A shuttle's air conditioner blows and draws cabin air through two rectangular ducts that end just under a removable hatch. Each duct needs a seal between its rim and the hatch, 40 a year in all. A duct is 430 × 110 mm inside, its flat rim is 14 mm wide, and its top lies 6 mm below the hatch's underside. The ducts' centres are 160 mm apart, and they stand in a deck opening of 470 × 310 mm. Four M6 screws, 502 × 260 mm apart, hold the 3 mm aluminium hatch, which is slotted over the ducts and should not bow. The air is cool and damp, and the hatch comes off for service.

The seal must fill a 6 mm gap lightly. Soft foam 9 mm thick is squeezed by a third there, which also makes up for a hatch or duct that is a millimetre or two out.

The frame is 454 × 134 mm outside and 430 × 110 inside. Its 12 mm border stays 2 mm within the rim, and the opening leaves the duct's full section to the air. With 13,500 mm² at about 3 kPa it pushes the hatch up with some 41 N, and the two seals together with 81 N, little for four screws. The hatch itself is too weak for that on four screws alone: its slots leave only 154 mm of its 374 mm width to span the 502 mm between screws, and its middle would rise by a millimetre or two, out of the 3 mm squeeze. The designer of hatch and deck is therefore asked for two more M6 screws, midway along the hatch's long sides, 342 mm apart and 24 mm outside the seals. They halve the span of its long edges, which makes these eight times as stiff. Its middle then rises by less than 1 mm: the seals' inner borders push there with 33 N, which bends the 60 ribs between the slots, each 4 mm wide and 110 mm long, by 0.4 mm, and the edges lean a little. Two seals leave 26 mm between them, and 8 mm to the deck opening at their ends.

Cut in one piece from sheet by laser, the frame has no corner joints to leak. It is glued to the hatch, so it comes away with it and leaves the duct free.

The part in build123d (millimetres):

```python
"""Duct seal."""

from build123d import *

AIR_DUCT = (215, 55)
SEAL = 9
Z = Vector(0, 0, 1)


def outline(corners):
    """A face through corners (a, b) or (a, b, radius)."""
    with BuildSketch() as sketch:
        with BuildLine():
            Polyline([c[:2] for c in corners], close=True)
        make_face()
        for a, b, radius in (c for c in corners if len(c) > 2):
            fillet(sketch.vertices().sort_by_distance((a, b, 0))[0], radius)
    face = sketch.face()
    return face if face.normal_at().Z > 0 else -face


def rod(d, start, end):
    run = Vector(end) - Vector(start)
    return Solid.make_cylinder(d / 2, run.length, Plane(start, z_dir=run))


PITCH = {3: 0.5, 4: 0.7, 5: 0.8, 6: 1, 8: 1.25, 10: 1.5, 12: 1.75, 14: 2}


def drilled(bores):
    """What the bores take away."""
    cuts = [rod(b.d, b.mouth, b.mouth + b.along * b.depth) for b in bores]
    return cuts + [rod(b.d - PITCH[b.d], b.mouth, b.mouth + b.along * (b.depth + 2 * PITCH[b.d])) for b in bores if b.kind == "blind"]


def oblong(x0, x1, y0, y1, radius=0):
    return outline([(x, y, radius)[:3 if radius else 2] for x, y in ((x0, y0), (x1, y0), (x1, y1), (x0, y1))])


def air_duct(more, y=0):
    return -AIR_DUCT[0] - more, AIR_DUCT[0] + more, y - AIR_DUCT[1] - more, y + AIR_DUCT[1] + more


def duct_seal_blank():
    with BuildSketch() as blank:
        add(oblong(*air_duct(12), 5))
        add(oblong(*air_duct(0), 2), mode=Mode.SUBTRACT)
    return blank.face()


face = duct_seal_blank()
thickness = SEAL
bores = ()

with BuildPart() as part:
    extrude(face, thickness, dir=Z)
    if bores:
        add(drilled(bores), mode=Mode.SUBTRACT)

result = part.part
```
